This ring closes the front of a small underwater vehicle's dry hull and carries its clear dome and camera. Measure from the hull's front end face, on its axis, forward positive.

- **Hull:** 100 mm outside, 88 mm bore. A 2 mm pin at the top, 47.5 mm from the axis, stands out 1.5 mm.
- **Dome:** flat flange, 82 mm inside, 97 mm outside, 5 mm thick. Its rear face sits at +4 mm; a separate clamp holds it.
- **Camera plate:** 80 mm across, fitted from behind, front face at −12 mm. Four M2.5 screws stand 12.5 mm either side of the axis, 34.3 mm above and below it.
- **Camera movement:** needs a clear bore of 65 mm, and from −8 mm forward, where the camera's hood swings, 78 mm.

Outside is sea water at 3.0 MPa, 0 to 50 °C; the dome then pushes with 19 kN. No water may pass at hull or dome. We need 300 a year.

The dome's 19 kN should go straight into the hull's end, so a 4 mm flange lies between them. With a seal groove in its face, about 1,320 mm² of seat is left, which puts about 14 MPa on the dome.

Behind the flange a spigot of 87.9 mm enters the hull for 12 mm. Its O-ring and the dome's both have 2 mm cord in 1.5 mm of depth, a squeeze of 25%. A rim 1 mm high, 97.4 mm inside, centres the dome.

At the rear a lip 3 mm thick takes the four M2.5 threads. Its 66 mm bore lets the camera move; ahead of it the ring opens to 81 mm, which clears the hood. A blind 2.2 mm hole fits over the hull's pin, so the camera stands upright.

I turn it from hollow 6061-T6 bar, mill the face groove and holes, and hard anodise it against salt water.

CAD program (build123d, mm):

```python
"""Front hull ring."""

import math
from types import SimpleNamespace
from build123d import *

SIDES = (1, -1)  # port, starboard
EDGE = 0.4  # edge break
LEAD_IN = 0.8  # chamfer that a seal or a thread passes
FIT = 0.1  # play of a spigot, on the diameter
CLEAR = {1.6: 1.8, 2: 2.4, 2.2: 2.6, 2.5: 2.9, 3: 3.4, 4: 4.5, 5: 5.5}  # clearance holes
COARSE = {1.6: 0.35, 2: 0.4, 2.5: 0.45, 3: 0.5, 4: 0.7, 5: 0.8, 6: 1}
BIG_CORD, BIG_GROOVE_W, BIG_GROOVE_DEEP = 2, 2.8, 1.5  # hull O-rings, squeezed by 25 per cent
HULL_D, HULL_HALF = 100, 100
HULL_BORE = 88
RING_PIN_D = 2
RING_PIN_OUT = 1.5
RING_PIN_R = 47.5
RING_FLANGE, RING_RIM = 4, 1
RING_SPIGOT, RING_BORE, RING_LIP_BORE, RING_LIP, RING_GROOVE_AT = 12, 81, 66, 3, 5.5
RING_HOLE_R, RING_HOLE_ANGLE = 36.5, 20
DOME_FLANGE_D = 97
DOME_FLANGE = 5
DOME_SEAL_D = 88
ROD_D = 5
ROD_L = 240
ROD_THREAD = 10
SKID_PLAY = 1  # the skid is fast to the front dome's clamp, not to this ring, and slides in the rear dome's: against the hull it grows 0.55 at 50 C and shrinks 0.37 at 0 C
DOME_X = HULL_HALF + RING_FLANGE
RETAINER_X = DOME_X + DOME_FLANGE
LIP_X = HULL_HALF - RING_SPIGOT
SENSOR_X = 70
PORT_D = 12
PORT_SEAT_Z = 48.5
GLAND_D = 16
GLAND_SHANK = 11.5
SENSOR_SHANK = 7
SENSOR_RELIEF = 1.6
POST_SHANK = 16
STUD_TOP = 52.5
SPACER_X = 46
POD_FLAT = 21
BOSS_SEAT = 2
POD_SCREW_PITCH = 14
SEAM_X = -5
TUBE_L = 83
POD_SEAL_L = 8
POD_THREAD = 50
POD_PITCH = 1.5
POD_THREAD_L = 8
RELIEF = 3
POD_WALL_AT = 11
LAMP_ROOM = (78, 96)
POD_JOINT = POD_SEAL_L + POD_THREAD_L + RELIEF
CONE_L = 90
CONE_STEP_D = 36
CONE_STEP_L = 7
MOTOR_PCD = 25
MOTOR_PILOT_H = 2
MOTOR_FACE = 1 - POD_JOINT  # the end of the cone's spigot
COUPLING_D, COUPLING_L, SET_SCREW_AT = 14, 22, 5
LAMP_SCREW_R = 17.5
STERN_PROP = SimpleNamespace(d=100, pitch=62, nose=10, rows=[(3.4, -3, 2.6, 8.5), (10, -6.5, 4.6, 5), (18, -9, 9, 3.1), (26, -10, 15.5, 2.2), (34, -8.5, 25, 1.7), (42, -3.5, 36, 1.4), (50.5, 8, 48, 1.2)])
VERTICAL_PROP = SimpleNamespace(d=65, pitch=34, nose=0, rows=[(3.4, -3, 3, 3), (9, -6, 6, 2.4), (14, -8, 9, 2), (19, -9, 11.5, 1.7), (24, -8.5, 12.5, 1.5), (28.5, -5.5, 12, 1.3), (33, 2, 8, 1.1)])
COLLET_D = 6
COLLET_L = 32.5
V_FACE_Z = 32
V_MOUNT_L = 42
SHIELD_SCREW_H = 5
V_MOTOR_L = 26
V_BASE = 4
V_HUB_D = 12
V_HUB_L = 5
SINK_TOP = -30.5
STANDOFF_L = 25
STANDOFFS = [(x, s * 24) for x in (-67, -16) for s in SIDES]
BOARD_SCREWS = [(57.5, s * 10) for s in SIDES]
TILT_GEAR_Y = 23.3
TRUNNION_D = 6
TRUNNION_SCREW_Y = 15.6
RUN = 0.3
CAMERA_SCREW = 10
HOLDER_L = 8
LENS_THREAD = 12
LENS_PITCH = 0.5
LENS_IN = 7.5
TILT_SERVO = SimpleNamespace(length=22.8, width=12.2, ears=32.3, ear_t=2.5, holes=27.8, up=6.8, down=15.9, axis=6.1, collar=4, spline=4.8, screw=2)
FOCUS_SERVO = SimpleNamespace(length=18, width=8.6, ears=27, ear_t=1.5, holes=23, up=4.5, down=11, axis=4.5, collar=2.5, spline=3.9, screw=1.6)
SPLINE_H = 3
THUMB_L = 16
SKID_T = 12
SKID_W = 108
SKID_SCREW_Y = 8
SKID_CENTRE_HOLES = [57.5 - 18.5 * k for k in range(7)]
SKID_SIDE_HOLES, STRAIN_X = (78, 54, 47, -35, -44, -62, -85), -85
BALLAST_H = 27
RAIL_SCREWS = (-40, 46)
SHOE_SCREW_X = 46
CLAMP_GAP = 2
CLAMP_EAR = 12
CLAMP_SCREWS = (34, 72)
BRACKET_T = 8
BRACKET_Y = 45
BRACKET_SCREWS = (20, 64)
ARM_HOLES = [160 + 12 * k for k in range(3)]  # two reaches; at the shorter the arm's tail stays 3 clear of the dome
ARM_SCREWS = ARM_HOLES[:2]
PROBE_Z = 6
PROBE_D = 24
ARM_HEIGHTS = [PROBE_Z - 28 * k for k in range(4)]  # the arm is set in one of four pairs of holes
HEAD_FIXING = 5
BALL_RIM_D = 34
PROBE_SCREW_AT = 12.5


def thread(male, d, start, end, pitch=None):
    """A thread between two points, or between two heights on the z axis."""
    start, end = ([0, 0, p] if isinstance(p, (int, float)) else list(p) for p in (start, end))
    return {"male": male, "d": d, "pitch": pitch or COARSE[d], "from": start, "to": end}


def tapped(d, mouths, way, depth, pitch=None):
    """Tapped holes that run one way from their mouths."""
    return [thread(False, d, m, [a + depth * b for a, b in zip(m, way)], pitch) for m in mouths]


def polar(radius, angle):
    return radius * math.cos(math.radians(angle)), radius * math.sin(math.radians(angle))


UPPER_HOLES = [polar(RING_HOLE_R, 90 + s * RING_HOLE_ANGLE) for s in SIDES]
LOWER_HOLES = [(u, -v) for u, v in UPPER_HOLES]
MOTOR_HOLES = [polar(MOTOR_PCD / 2, 45 + 90 * k) for k in range(4)]
LAMP_HOLES = [(s * LAMP_SCREW_R, 0) for s in SIDES]
CLAMP_HOLES = [(a * CLAMP_SCREWS[0] / 2, b * CLAMP_SCREWS[1] / 2) for a in SIDES for b in SIDES]
SKID_HOLES = [(x, 0) for x in (*SKID_CENTRE_HOLES, STRAIN_X)] + [(x, s * SKID_SCREW_Y) for x in SKID_SIDE_HOLES for s in SIDES] + [(x, BRACKET_Y) for x in BRACKET_SCREWS]
NOZZLE_SCREWS = [(*polar(1, s * 45 - 90), 0) for s in SIDES]  # underneath
PROBE_SCREWS = [(1, 0, 0), (0, 1, 0)]  # to port and on top
SKID_END_X = (RETAINER_X, SKID_PLAY - RETAINER_X)
BELL_SCREWS = [(*polar(1, 120 * k), 0) for k in range(3)]
TUBE_END = TUBE_L + POD_JOINT
THREADS = {
    "Hull tube": tapped(PORT_D, [(SENSOR_X, 0, PORT_SEAT_Z)], (0, 0, -1), 5.2, 1),
    "Front hull ring": tapped(2.5, [(*p, RING_LIP - RING_SPIGOT) for p in UPPER_HOLES + LOWER_HOLES], (0, 0, -1), RING_LIP),
    "Rear hull ring": tapped(2.5, [(*p, RING_LIP - RING_SPIGOT) for p in UPPER_HOLES], (0, 0, -1), RING_LIP),
    "Hull rod": [thread(True, ROD_D, s * ROD_L / 2, s * (ROD_L / 2 - ROD_THREAD)) for s in SIDES],
    "Thruster tube": [thread(False, POD_THREAD, POD_SEAL_L, POD_JOINT - RELIEF, POD_PITCH),
                      thread(True, POD_THREAD, TUBE_END, TUBE_END - POD_THREAD_L, POD_PITCH),
                      *tapped(4, [(BOSS_SEAT - POD_FLAT, 0, SPACER_X - SEAM_X + s * POD_SCREW_PITCH / 2) for s in SIDES], (1, 0, 0), POD_FLAT - BOSS_SEAT - POD_WALL_AT),
                      *tapped(2.5, [(*p, TUBE_END) for p in LAMP_HOLES], (0, 0, -1), TUBE_END - LAMP_ROOM[1])],
    "Tail cone": [thread(True, POD_THREAD, MOTOR_FACE, MOTOR_FACE + POD_THREAD_L, POD_PITCH),
                  *[t for u, v, _ in NOZZLE_SCREWS for t in tapped(3, [(u * CONE_STEP_D / 2, v * CONE_STEP_D / 2, CONE_L + CONE_STEP_L / 2)], (-u, -v, 0), 7)]],
    "Coupling": tapped(4, [(COUPLING_D / 2, 0, z) for z in (SET_SCREW_AT, COUPLING_L - SET_SCREW_AT)], (-1, 0, 0), COUPLING_D / 2 - 1.2),
    **{name: [thread(True, COLLET_D, COLLET_L + kind.nose, COLLET_L + kind.nose - 8.5)] for name, kind in (("Collet", STERN_PROP), ("Vertical collet", VERTICAL_PROP))},
    "Lamp dome": [thread(False, POD_THREAD, POD_SEAL_L + 1, POD_JOINT - 1, POD_PITCH)],
    "Vertical gland": [thread(True, GLAND_D, -GLAND_SHANK, -3.5, 1)],
    "Vertical mount": [thread(False, GLAND_D, MOTOR_PILOT_H + EDGE, HULL_BORE / 2 - V_FACE_Z, 1),
                       *[t for s in SIDES for t in tapped(2.5, [(s * V_MOUNT_L / 2, 0, SHIELD_SCREW_H)], (-s, 0, 0), 6)]],
    "Sensor housing": [thread(True, PORT_D, -SENSOR_SHANK, -SENSOR_RELIEF, 1)],
    "Termination post": [thread(True, PORT_D, -POST_SHANK, -6, 1), *tapped(5, [(0, 0, STUD_TOP)], (0, 0, -1), 9)],
    "Heat sink": [*tapped(3, [(*p, 0) for p in STANDOFFS + BOARD_SCREWS], (0, 0, -1), 7.5),
                  *tapped(2.5, [(-LIP_X, u, v - SINK_TOP) for u, v in LOWER_HOLES], (1, 0, 0), 6.5)],
    "Skid plate": [*tapped(4, [(*p, -SKID_T / 2) for p in SKID_HOLES], (0, 0, 1), SKID_T),
                   *[t for s, x in zip(SIDES, SKID_END_X) for t in tapped(4, [(x, k * SKID_SCREW_Y, 0) for k in SIDES], (-s, 0, 0), 15.5)],
                   *[t for s in SIDES for t in tapped(4, [(x, s * SKID_W / 2, 0) for x in RAIL_SCREWS], (0, -s, 0), 15.5)]],
    "Ballast pod": tapped(4, [(s * SHOE_SCREW_X, 0, -BALLAST_H) for s in SIDES], (0, 0, 1), 10),
    "Clamp base": tapped(4, [(*p, CLAMP_GAP / 2) for p in CLAMP_HOLES], (0, 0, 1), CLAMP_EAR),
    "Probe bracket": tapped(4, [(x, z, BRACKET_T) for z in ARM_HEIGHTS for x in ARM_SCREWS], (0, 0, -1), BRACKET_T),
    "Probe arm": tapped(3, [(0, s * HEAD_FIXING, 0) for s in SIDES], (-1, 0, 0), 8.5),
    "Probe ball": [t for u, v, _ in PROBE_SCREWS for t in tapped(3, [(u * BALL_RIM_D / 2, v * BALL_RIM_D / 2, PROBE_SCREW_AT)], (-u, -v, 0), (BALL_RIM_D - PROBE_D) / 2 + RUN)],
    "Stern motor stator": tapped(3, [(*p, 0) for p in MOTOR_HOLES], (0, 0, 1), 6),
    "Vertical motor stator": tapped(3, [(*p, 0) for p in MOTOR_HOLES], (0, 0, -1), V_BASE),
    "Vertical motor bell": [t for u, v, _ in BELL_SCREWS for t in tapped(3, [(u * V_HUB_D / 2, v * V_HUB_D / 2, V_HUB_L / 2 - V_MOTOR_L)], (-u, -v, 0), 4.2)],
    "Camera": [thread(False, LENS_THREAD, HOLDER_L, 0, LENS_PITCH), *tapped(2, [(s * CAMERA_SCREW, s * CAMERA_SCREW, 0) for s in SIDES], (0, 0, -1), 4.5)],
    "Tilt gear": tapped(2, [(TRUNNION_D / 2 - 1, 0, TRUNNION_SCREW_Y - TILT_GEAR_Y)], (-1, 0, 0), TRUNNION_D - 1),
    "Lens": [thread(True, LENS_THREAD, -LENS_IN, 0, LENS_PITCH)],
    "Tilt servo output": tapped(TILT_SERVO.screw, [(0, 0, TILT_SERVO.up + TILT_SERVO.collar + SPLINE_H)], (0, 0, -1), 3.5),
    "Focus servo output": tapped(FOCUS_SERVO.screw, [(0, 0, FOCUS_SERVO.up + FOCUS_SERVO.collar + SPLINE_H)], (0, 0, -1), 3.5),
    "Standoff": [thread(True, 3, 0, -6), *tapped(3, [(0, 0, STANDOFF_L)], (0, 0, -1), 7)],
    "Float screw": [thread(True, 5, 0, -THUMB_L)],
}


def outline(*corners, on=Plane.XY):
    """A face through corners (u, v). A third number rounds the corner, or chamfers it if negative; a bare number between two corners is the radius of an arc."""
    points = [(c, corners[k - 1]) for k, c in enumerate(corners) if isinstance(c, tuple)]
    with BuildSketch() as sketch:
        with BuildLine():
            for k, (corner, before) in enumerate(points):
                if isinstance(before, tuple):
                    Line(before[:2], corner[:2])
                else:
                    RadiusArc(points[k - 1][0][:2], corner[:2], before)
        make_face()
        for u, v, size in (c for c, _ in points if len(c) > 2):
            vertex = sketch.vertices().sort_by_distance((u, v, 0))[0]
            if size > 0:
                fillet(vertex, size)
            else:
                chamfer(vertex, -size)
    face = sketch.sketch.face()
    return on * (face if face.normal_at().Z > 0 else -face)


def half_section(*corners):
    """Half the section of a round piece, through corners (diameter, z)."""
    return outline(*[(c[0] / 2, *c[1:]) if isinstance(c, tuple) else c for c in corners], on=Plane.XZ)


def groove(d, floor, middle, width):
    """The corners of a groove in a diameter, in the order of rising z."""
    return (d, middle - width / 2), (floor, middle - width / 2), (floor, middle + width / 2), (d, middle + width / 2)


def tap_holes(piece):
    """The tapped holes of a piece, each with the run-on of its core drill."""
    holes = []
    for t in THREADS[piece]:
        if not t["male"] and t["d"] <= GLAND_D:
            way = Vector(t["to"]) - Vector(t["from"])
            mouth = Plane(t["from"], z_dir=way)
            holes += [Solid.make_cylinder(t["d"] / 2, way.length, mouth), Solid.make_cylinder((t["d"] - t["pitch"]) / 2, 2 * t["pitch"], mouth.offset(way.length))]
    return holes


def at(x, y, z, way=(0, 0, 1), across=None):
    """A place whose z axis points along way, and whose x axis along across."""
    return Plane((x, y, z), x_dir=across or ((0, way[0], 0) if abs(way[0]) == 1 else (1, 0, 0)), z_dir=way).location


BELOW = (0, 0, -1)
piece = "Front hull ring"
clearance_holes = []

register, top = DOME_FLANGE_D + 0.4, RING_FLANGE + RING_RIM
with BuildPart() as ring:
    revolve(half_section((RING_LIP_BORE, -RING_SPIGOT, -EDGE), (HULL_BORE - FIT, -RING_SPIGOT, -LEAD_IN),
                         *groove(HULL_BORE - FIT, HULL_BORE - 2 * BIG_GROOVE_DEEP, -RING_GROOVE_AT, BIG_GROOVE_W), (HULL_BORE - FIT, 0),
                         (HULL_D, 0, -EDGE), (HULL_D, top, -EDGE), (register, top), (register, RING_FLANGE), (RING_BORE, RING_FLANGE, -EDGE),
                         (RING_BORE, RING_LIP - RING_SPIGOT), (RING_LIP_BORE, RING_LIP - RING_SPIGOT, -EDGE)), Axis.Z)
    with BuildSketch(Plane.XY.offset(RING_FLANGE)):  # groove for the dome's O-ring
        Circle((DOME_SEAL_D + BIG_CORD + BIG_GROOVE_W) / 2)
        Circle((DOME_SEAL_D + BIG_CORD - BIG_GROOVE_W) / 2, mode=Mode.SUBTRACT)
    extrude(amount=-BIG_GROOVE_DEEP, mode=Mode.SUBTRACT)
    with Locations(at(0, RING_PIN_R, 0, BELOW)):
        Hole((RING_PIN_D + 2 * FIT) / 2, RING_PIN_OUT + RUN)
    add(tap_holes(piece), mode=Mode.SUBTRACT)
    if clearance_holes:
        with Locations(*clearance_holes):
            Hole(CLEAR[2.5] / 2)

result = ring.part
```
